Each drive wheel of a 3 kg floor robot has a soft tyre that needs a rigid centre, driven from one side.

Depths are from the tyre's inboard flank, toward the gear case.
- Tyre: 18 mm wide, bore 56.7 mm, to be stretched to 58 mm. Six slots 2 mm wide, open at the outboard flank and 9 mm long, reach radius 29.8 mm.
- Axle: enters from outboard. Its shoulder stops at 15.4 mm; beyond it a hexagon, 6.5 mm across flats, reaches 7.7 mm and takes a 2.9 mm screw in its end.
- Gear case: face at 18.7 mm; its bearing boss, 13.4 mm across, reaches in to 16.0 mm.
- A flat cover and the screw's head close the inboard side. The cover is 53.8 mm across and reaches from the flank in to 1.7 mm; its well, 9.1 mm across, ends at 5.7 mm.
- Load 15 N; peak torque 0.55 N·m.
- Hair must not reach the axle easily.
- 200,000 a year.

Torque decides the centre. A hexagonal socket 6.6 mm across flats and 7.7 mm deep bears on six half-flats, about 1.9 mm wide each. At 550 N·mm the pressure peaks near 10 MPa, which ABS carries, so no metal insert is needed.

A 2 mm web joins that centre to the rim near the outboard side. Its outer face is sunk to 15.4 mm, so the case's bearing boss sits inside the wheel with 0.6 mm to spare. The overlap makes a bent path for hair.

Six ribs, about 1.4 mm thick at the web, carry the load from centre to rim on the open inboard side. The rim is 58 mm across and stretches the tyre tight. Six keys fill the tyre's slots, so it cannot creep round under torque. They run only over the outboard half, which lets the mould part beneath them.

CAD program (build123d, mm):

```python
"""Wheel hub. z points outboard, from the tyre's inner flank."""

from math import cos, radians, sin, sqrt, tan
from build123d import *

CUT = Mode.SUBTRACT
STANDING = (Align.CENTER, Align.CENTER, Align.MIN)
DRAFT = 0.6
CORNER_R, THIN_CORNER_R, ROOT_R = 1, 0.8, 0.5  # in the inside corners between walls, between thin walls, and at the roots of ribs
CLEAR = {1.7: 1.9, 2: 2.2, 2.2: 2.5, 2.5: 2.7, 2.9: 3.2, 3: 3.2}


def polar(r, angle, about=(0, 0)):
    return about[0] + r * cos(radians(angle)), about[1] + r * sin(radians(angle))


WHEEL_Y = 102
TYRE_W = 18
HUB_R = 29
ARM_Y = 120.7
AXLE_FLATS = 6.6


def prism(outline, z0, z1, mode=Mode.ADD, draft=DRAFT):
    """The outline at z0, narrowing by the draft toward z1."""
    height, solids = abs(z1 - z0), []
    for face in outline.faces():
        face = face if face.normal_at().Z > 0 else -face
        solid = Solid.extrude_taper(face, (0, 0, height), draft) if draft else Solid.extrude(face, (0, 0, height))
        solids.append(Pos(0, 0, z0) * (solid if z1 > z0 else solid.mirror(Plane.XY)))
    add(solids, mode=mode)


def rectangle(xs, ys, r=0):
    with BuildSketch() as s:
        with Locations((sum(xs) / 2, sum(ys) / 2)):
            size = abs(xs[1] - xs[0]), abs(ys[1] - ys[0])
            RectangleRounded(*size, r) if r else Rectangle(*size)
    return s.sketch


def polygon(points, r=0):
    area = sum(a[0] * b[1] - a[1] * b[0] for a, b in zip(points, [*points[1:], points[0]]))
    with BuildSketch() as s:
        Polygon(*(points if area > 0 else points[::-1]), align=None)
        if r:
            fillet(s.vertices(), r)
    return s.sketch


def block(xs, ys, z0, z1, mode=Mode.ADD, r=0, draft=DRAFT):
    prism(rectangle(xs, ys, r), z0, z1, mode, draft if abs(z1 - z0) > 3 else 0)


def boss(spots, d, root, tip, mode=Mode.ADD, draft=DRAFT):
    """Round posts, d across at the tip."""
    height = abs(tip - root)
    wide = d / 2 + height * tan(radians(draft)) * (height > 3)
    with Locations(*[(*spot[:2], min(root, tip)) for spot in spots]):
        if wide == d / 2:
            Cylinder(d / 2, height, align=STANDING, mode=mode)
        else:
            Cone(*((wide, d / 2) if tip > root else (d / 2, wide)), height, align=STANDING, mode=mode)


def bore(spots, d, z0, z1):
    boss(spots, d, z0, z1, CUT, 0)


def turned(profile, mode=Mode.ADD, start=0, arc=360):
    """A profile of (r, z) revolved about z."""
    revolve(Rot(0, 0, start) * Plane.XZ.location * polygon(profile), Axis.Z, arc, mode=mode)


def hexagon(flats, turn=0):
    return polygon([polar(flats / sqrt(3), turn + 60 * k) for k in range(6)])


def inside_corners(part, where):
    """The edges at which two faces meet in a hollow, of those whose middles lie where asked."""
    seen, corners = {}, []
    for face in part.faces():
        for edge in face.edges():
            other = seen.setdefault(edge, face)
            if other is not face and where(*(round(v, 2) for v in edge @ 0.5)):
                if face.normal_at(edge @ 0.5).cross(other.normal_at(edge @ 0.5)).dot(edge % 0.5) < -0.5:
                    corners.append(edge)
    return corners


def blend(builder, r, where=lambda x, y, z: True):
    fillet(inside_corners(builder.part, where), r)


O = [(0, 0)]
HUB_SEAT = ARM_Y - 3.3 - WHEEL_Y  # against the axle's shoulder
HUB_NOSE = HUB_SEAT - 9.7

web = [(6, HUB_SEAT - 2), (23.8, HUB_SEAT - 2), (23.9, TYRE_W - 2), (HUB_R - 1.8, TYRE_W - 2)]
with BuildPart() as p:
    with BuildSketch(Plane.XZ) as section:
        add(polygon([(0, HUB_NOSE), (5.8, HUB_NOSE), *web, (HUB_R - 1.6, 0), (HUB_R - 0.1, 0),
                     (HUB_R, TYRE_W / 2), (HUB_R - 0.1, TYRE_W), (0, TYRE_W)]))
        fillet([section.vertices().sort_by_distance(corner)[0] for corner in web], THIN_CORNER_R)
    revolve(axis=Axis.Z)
    with PolarLocations(0, 6):
        block((5, HUB_R - 1), (-0.75, 0.75), TYRE_W - 1, 1.8)
    blend(p, ROOT_R, lambda x, y, z: z > HUB_NOSE + 1)
    turned([(0, HUB_SEAT), (21.9, HUB_SEAT), (22, TYRE_W), (0, TYRE_W)], CUT)
    blend(p, CORNER_R, lambda x, y, z: z == round(HUB_SEAT, 2))
    with PolarLocations(0, 6):
        block((HUB_R - 1, HUB_R + 0.8), (-1, 1), TYRE_W / 2, TYRE_W)  # keys for the tyre
    prism(hexagon(AXLE_FLATS), HUB_SEAT, HUB_SEAT - 7.7, CUT)
    bore(O, CLEAR[2.9], 0, HUB_SEAT)

result = p.part
```
